Design the tread for a driven wheel on a supermarket robot. The axle is 75 mm above the floor. The aluminium hub's rim is 40 mm wide and 138 mm in diameter, with a step at each side, 6 mm wide, down to 135 mm.

Normally the wheel presses on the floor with 156 N, at worst with 370 N. It pulls with up to 267 N, runs at up to 1.1 m/s, and often turns on the spot, which tries to push the tread sideways off the rim. It must not mark pale floors, and should roll easily and wear slowly. 300 a year; hub and tread may be replaced together.

Polyurethane wears well and leaves no marks. At 90 Shore A it is hard enough to roll easily and still grips. It is moulded straight onto the blasted and primed hub, which stands in the mould as an insert, so there is no separate fitting and no slip. At full pull the bond carries only 267 x 75 / 69 = 290 N over some 17,300 mm², about 0.017 MPa.

The outside diameter is 150 mm, which leaves 6 mm of tread over the rim's middle. At each side it fills the hub's steps. These thicker edges grip the raised middle of the rim like two shoulders, so scrubbing on the spot can't walk the tread sideways even if the bond weakens.

The tread is crowned by 0.6 mm in radius. It then touches mainly near its middle and turns with less scrub. The outer edges have a 5 mm radius, so they don't catch on sills or chip.

The model, in CadQuery:

```python
"""Tyre. Non-marking polyurethane, 90 Shore A, moulded onto the hub's blasted and primed rim.

The axle is the z axis here, and the origin lies on it at the middle of the tread's width.
"""

import cadquery as cq


def pair(half, middle=0):
    return [middle - half, middle + half]


WHEEL_D = 150
TREAD = 40
HUB_D = 138
HUB_Z0 = 6
HUB_STEP_D, HUB_STEP, TYRE_CROWN, TYRE_R = 135, 6, 0.6, 5  # the tyre is keyed into a step at each side of the rim
HUB_Z1 = HUB_Z0 + TREAD


def hub_profile():
    side = [(HUB_STEP_D, 0), (HUB_STEP_D, HUB_STEP), (HUB_D, HUB_STEP)]
    return [(d, HUB_Z1 - z) for d, z in side] + [(d, HUB_Z0 + z) for d, z in side[::-1]]


seat = [(d / 2, z - HUB_Z0 - TREAD / 2) for d, z in hub_profile()]
shoulders = [(WHEEL_D / 2 - TYRE_CROWN, z) for z in pair(TREAD / 2)]
outline = (
    cq.Workplane("XY")
    .polyline([shoulders[1], *seat, shoulders[0]])
    .threePointArc((WHEEL_D / 2, 0), shoulders[1])
    .close()
)
section = cq.Sketch().face(outline.val()).vertices(">X").fillet(TYRE_R).reset()
tyre = cq.Workplane("XZ").placeSketch(section).revolve(360, (0, 0, 0), (0, 1, 0))

result = tyre
```
